We need a plate to carry a 190.5 mm square steel post, with 6.35 mm walls, on a welded floor frame. The post stands in the middle.

Measured from that centre, two rails run lengthwise with their top faces from 109.9 to 186.1 mm on either side. Two cross members lie between them, from 81.8 to 158 mm each way along the rails. All tops are level and have 7 mm rounded edges. 

The post brings 3 kN down and a reversing couple of 1,020 N m about the rails' direction. Indoor use; 300 a year.

A flat S235 plate, cut by laser, is enough. It is 300 x 300 mm, so its edges end on the flat tops of rails and cross members and leave a ledge for the fillet welds outside: 36 mm on the rails, but only 8 mm on the cross members, most of it rounded.

Thickness follows from the post's position. Two of its walls stand over the cross members, but the other two end 21.7 mm short of the rails' flat tops, and the plate has to bridge that. The couple puts 1,020 / 0.184 = 5.5 kN on such a wall, and the weight brings it to about 6.3 kN. With 24.8 mm from the wall's middle to that flat, and over the post's width, a 7.94 mm plate then sees some 78 MPa. The opposite wall lifts, and there the plate can't lean on the rail: the weld at its edge holds it, 57.9 mm from the wall's middle. Taken about the flat that bears, 266.9 mm away, the weld pulls with (1,020 - 3,000 x 0.1169) / 0.2669 = 2.5 kN, which makes some 73 MPa at that wall. The cross members are left out of both sums. S235 yields at 235 MPa.

Fatigue is the weak spot. As the couple reverses, the stress at the post's weld swings by up to 78 + 73 = 151 MPa, and the toe of a fillet weld bears only some 70 MPa of swing for two million cycles. Unless a sum with the cross members brings the swing below that, the plate must be 12.7 mm thick, which makes it 59 MPa.

The corners have a 5 mm radius, and there is a 60 mm hole in the middle.

The part in build123d (millimetres):

```python
"""Deck plate."""

from build123d import *

PLATE_8 = 7.94


def top(x=0, y=0, z=0):
    return Plane((x, y, z), (1, 0, 0), (0, 0, 1))


def right(x=0, y=0, z=0):
    return Plane((x, y, z), (1, 0, 0), (0, -1, 0))


def front(x=0, y=0, z=0):
    return Plane((x, y, z), (0, 1, 0), (1, 0, 0))


def rect(u0, u1, v0, v1, radius=0):
    return [(u0, v0, radius), (u1, v0, radius), (u1, v1, radius), (u0, v1, radius)]


MIDDLE = [(0, 0)]
ADD, CUT = Mode.ADD, Mode.SUBTRACT
ALONG = {"x": (1, 0, 0), "y": (0, 1, 0), "z": (0, 0, 1)}


def across(axis, at):
    return {"x": front(x=at), "y": right(y=at), "z": top(z=at)}[axis]


def outline(corners, plane=Plane.XY):
    with BuildSketch(plane, mode=Mode.PRIVATE) as sketch:
        with BuildLine():
            Polyline(*[corner[:2] for corner in corners], close=True)
        make_face()
        for u, v, *radius in corners:
            if any(radius):
                fillet(sketch.vertices().sort_by_distance((u, v, 0))[0], radius[0])
    return sketch.sketch


def broken(solid, axis, edge):
    """Rounds the rims of an extrusion: one radius for both ends, or (low end, high end)."""
    for end, radius in zip((0, -1), edge if isinstance(edge, tuple) else (edge, edge)):
        if radius:
            solid = solid.fillet(radius, solid.faces().sort_by(Axis((0, 0, 0), ALONG[axis]))[end].edges())
    return solid


def slab(axis, corners, start, end, edge=0, mode=ADD):
    solid = extrude(outline(corners, across(axis, start)), amount=end - start, dir=ALONG[axis], mode=Mode.PRIVATE).solid()
    add(broken(solid, axis, edge), mode=mode)


def drums(axis, places, d, start, end, edge=0, mode=ADD):
    with BuildSketch(across(axis, start), mode=Mode.PRIVATE) as sketch:
        with Locations(*places):
            Circle(d / 2)
    solids = extrude(sketch.sketch, amount=end - start, dir=ALONG[axis], mode=Mode.PRIVATE).solids()
    add([broken(solid, axis, edge) for solid in solids], mode=mode)


DECK_LONG = 316
corners = rect(-150, 150, -DECK_LONG / 2 + 8, DECK_LONG / 2 - 8, 5)
thickness = PLATE_8
holes = [(MIDDLE, 60)]
windows = ()

with BuildPart() as piece:
    slab("z", corners, 0, thickness)
    for window in windows:
        slab("z", window, 0, thickness, mode=CUT)
    for places, d in holes:
        drums("z", places, d, 0, thickness, mode=CUT)

result = piece.part
```
